Three of these go into each unit, 9,000 a year: the terminals that join house cables to a wall-mounted voltage stabiliser. One design must serve all three poles.

Each bar hangs in an insulating channel, 13.4 wide and 76 long, open below and at both ends, with 24 of depth. The channel's floor has one 5.5 hole in its middle, and the fixing comes through it from above. A bare copper core of 16 to 35 mm² enters from one end. At the other end, on two of the poles, the unit's own lead enters with a 6.2 ferrule. On the third pole a second house core enters there, and the unit's leads come with M5 ring lugs, which are screwed on from below at the middle.

Once the bar is fixed, tools reach it only from below. It carries 73 A, and a clamped core must hold a 190 N pull.

Brass bar, 13 x 18, needs only sawing, drilling and tapping, and tin plating keeps the contact good. At 68 long it fits the channel with room at the ends.

A 9 mm tunnel runs 24 into each end, wide enough for a 35 mm² core. Two M8 set screws per tunnel come up from below. At 6 N m each presses with about 3,750 N, so at a friction of 0.2 the pair holds 1,500 N against the 190 asked.

The tunnel's axis lies 11.5 above the underside. That leaves 7 mm of brass for the M8 thread, over five turns, and 2 mm above the tunnel. The weakest section, through a set screw, keeps about 109 mm², so 73 A is only 0.7 A/mm².

Between the tunnels 20 mm stay solid. One M5 thread goes right through there: the fixing screw enters from above, and the lugs' screw from below.

The model, in OpenSCAD:

```openscad
// Terminal bar.

$fn = 96;

M5 = 5;
M8 = 8;
TERMINAL_L = 68;
TERMINAL_W = 13;
TERMINAL_H = 18;
TUNNEL_D = 9;
TUNNEL_MOUTH = 10.5;
TUNNEL_L = 24;
TUNNEL_UP = 11.5;
SET_SCREW_INSETS = [7, 18];
THREAD_MOUTH = 0.2;  // chamfer
SIDES = [-1, 1];
eps = 0.01;

function set_screw_xs(length) =
    [for (s = SIDES, inset = SET_SCREW_INSETS) s * (length / 2 - inset)];

// A cutter from z = 0 upwards, with a 90 degree countersink at its mouth.
module countersunk_hole(r, mouth_r, depth) {
    rotate_extrude()
        polygon([
            [0, -eps],
            [mouth_r + eps, -eps],
            [r, mouth_r - r],
            [r, depth],
            [0, depth]
        ]);
}

// A bar on z = 0 with a tunnel at each end, and threads for their set screws from below.
module tunnel_bar(length) {
    difference() {
        translate([-length / 2, -TERMINAL_W / 2, 0])
            cube([length, TERMINAL_W, TERMINAL_H]);
        for (s = SIDES)
            translate([s * length / 2, 0, TUNNEL_UP])
                rotate([0, -s * 90, 0])
                    countersunk_hole(TUNNEL_D / 2, TUNNEL_MOUTH / 2, TUNNEL_L);
        for (x = set_screw_xs(length))
            translate([x, 0, 0])
                countersunk_hole(M8 / 2, M8 / 2 + THREAD_MOUTH, TUNNEL_UP);
    }
}

// the thread in its middle takes the fixing screw from above, and lugs from below
difference() {
    tunnel_bar(TERMINAL_L);
    translate([0, 0, -eps])
        cylinder(h = TERMINAL_H + 2 * eps, d = M5);
}
```
